Each spring case on an exoskeleton's thigh is closed at its ends by blocks that hold two clear tubes, 30 mm outside and 28 mm inside, on axes 36 mm apart. From the case's outer end face, the tubes end at 27 mm, a 27.4 mm spring slider comes as near as 24 mm, and on each axis a 1.2 mm wire leaves, held either by a 4 mm sleeve 5 mm long that pulls inward with up to 123 N or by a sheath fitting with 5 mm of M5 thread that pushes inward with up to 149 N. A cover plate lies 18 mm to one side of the axes and a bracket may lie 18 mm to the other, both with M4 screws in line with the axes and 11 mm from the end; the room is dry, and twelve blocks a year must fit any of these ends.

One block for every end means each seat has to take both kinds of wire end. On each axis I drill an M5 thread 7 mm deep, then a flat floor at 8.2 mm with a 2 mm hole for the wire. A sleeve bears on that floor with 123 N / 9.4 mm² = 13 MPa, which ABS carries.

The block is milled from ABS plate, 36 x 72 x 32 mm. The tubes sit 5 mm deep in 30.4 mm bores, with 2.8 mm of wall outside them. Below each seat a 28 mm well goes down to 15 mm from the end face. Without it the slider would strike the block at 27 mm, 3 mm before its travel ends.

M4 threads on both broad faces let the same block take the plate or the bracket.

The model, in build123d:

```python
"""End block. The broad face opposite the cover plate is tapped too, for the bracket."""

from build123d import *

LEAD_IN = 0.5
WIRE_HOLE, SEAT_D, SEAT_THREAD, SEAT_DRILL, SEAT_DEPTH = 2, 5, 7, 4.2, 8.2  # an M5 seat takes a sheath's end, or a wire's stop sleeve
CASE_W = 72
CASE_T = 36
BLOCK_H = 32
LANE_PITCH = 36
LANE_BORE = 30.4
LANE_SEAT = 5
BLOCK_SCREW_Z = 11
BLOCK_THREAD = 10.5
WELL_D, WELL_FLOOR = 28, 15  # lets a slider run on into the block
UP = (Align.CENTER, Align.CENTER, Align.MIN)
X = Vector(1, 0, 0)
Z = Vector(0, 0, 1)


def facing(at, way):
    """A place whose z points that way."""
    return Plane(Vector(at), z_dir=way).location


def rod(d, at, way, length, mode=Mode.ADD):
    with Locations(facing(at, way)):
        Cylinder(d / 2, length, align=UP, mode=mode)


def bore(d, at, way, depth):
    rod(d, at, way, depth, Mode.SUBTRACT)


def through(d, at, way):
    bore(d, Vector(at) - way * 60, way, 120)


def lead_in(d, at, way, size=LEAD_IN):
    with Locations(facing(at, way)):
        Cone(d / 2 + size, d / 2, size, align=UP, mode=Mode.SUBTRACT)


def sheath_seat(at, way):
    """Tapped for a sheath's end; the wire runs on through the flat floor."""
    bore(SEAT_D, at, way, SEAT_THREAD)
    bore(SEAT_DRILL, at, way, SEAT_DEPTH)
    through(WIRE_HOLE, at, way)


def case_block():
    """The outer end is at z = 0, and the plate lies on +x."""
    Box(CASE_T, CASE_W, BLOCK_H, align=UP)
    for y in (LANE_PITCH / 2, -LANE_PITCH / 2):
        bore(LANE_BORE, (0, y, BLOCK_H), -Z, LANE_SEAT)
        lead_in(LANE_BORE, (0, y, BLOCK_H), -Z)
        bore(4, (CASE_T / 2, y, BLOCK_SCREW_Z), -X, BLOCK_THREAD)


with BuildPart() as p:
    case_block()
    for y in (LANE_PITCH / 2, -LANE_PITCH / 2):
        bore(4, (-CASE_T / 2, y, BLOCK_SCREW_Z), X, BLOCK_THREAD)
        bore(WELL_D, (0, y, WELL_FLOOR), Z, BLOCK_H)
        sheath_seat((0, y, 0), Z)

result = p.part
```
